The part carries a microscope's slide holder left and right in a channel of the stage. Positions are along the travel from the optical axis at the zero setting, right positive; heights are from the stage top.

- Travel: 19 mm left, 56 mm right.
- Guides: one hardened rail on each side, 3 high, 2.5 deep and 100 mm long, from -59.5 to 40.5, centred 2.5 below the stage top. Rail faces are 10 mm apart.
- Channel: 13 mm wide and 7.8 mm deep.
- Below: a rack 2.5 mm thick, from -6 to 87, on M2 screws at -2 and 83.
- Above: a 1 mm sheet holder that must not rub on the stage, on M3 thumbscrews at -48.5 and -9.5.
- Load: about 1 N in use, 58 N along the rack when forced against a stop.
- Wiped with ethanol; 4,000 a year.

Everything here runs along one straight line, so a sawn length of aluminium flat bar, milled to height and with a groove down each side, does the job. The grooves are open at both ends and need one straight cut each.

The bar is 10 mm wide, which brings the rails flush with its sides. Each groove is 2.5 mm deep and 3.05 mm high for the 3 mm rail. That leaves a 5 mm web. The M3 threads go through its middle with 1 mm of metal each side, enough for hand-tightened screws but no place for a larger thread.

The underside lies 5 mm below the stage top, so the 2.5 mm rack clears the channel floor by 0.3 mm. The top stands 0.1 mm proud and lifts the holder off the stage. That makes the slide 5.1 mm high. Flat bar is stocked 5 or 6 mm thick, and its tolerance can be as large as that 0.1 mm, so 10 x 6 mm bar is milled down to 5.1 mm.

The length runs from -62 to 93, just past the rail at one end and the rack at the other. Anodising protects it from wiping.

CAD program (OpenSCAD, mm):

```openscad
// Cross slide.

$fn = 96;

RAIL_W = 2.5;
RAIL_H = 3;
GROOVE_W = RAIL_W;
GROOVE_H = RAIL_H + 0.05;
CROSS_X = [-62, 93];
CROSS_HALF = 5;
CROSS_Z = [-5, 0.1];
CROSS_RAIL = -2.5;
X_RACK_SCREWS = [-2, 83];
THUMB_X = [-48.5, -9.5];
eps = 0.01;

module slab(x0, x1, y0, y1, z0, z1) {
    translate([x0, y0, z0])
        cube([x1 - x0, y1 - y0, z1 - z0]);
}

// Through holes of diameter d at the given x places.
module holes(d, places) {
    for (x = places)
        translate([x, 0, CROSS_Z[0] - eps])
            cylinder(d = d, h = CROSS_Z[1] - CROSS_Z[0] + 2 * eps);
}

module groove() {
    slab(CROSS_X[0] - eps, CROSS_X[1] + eps,
         CROSS_HALF - GROOVE_W, CROSS_HALF + 1,
         CROSS_RAIL - GROOVE_H / 2, CROSS_RAIL + GROOVE_H / 2);
}

module slide() {
    difference() {
        slab(CROSS_X[0], CROSS_X[1], -CROSS_HALF, CROSS_HALF, CROSS_Z[0], CROSS_Z[1]);
        groove();
        mirror([0, 1, 0]) groove();
        holes(3, THUMB_X);
        holes(2, X_RACK_SCREWS);
    }
}

slide();
```
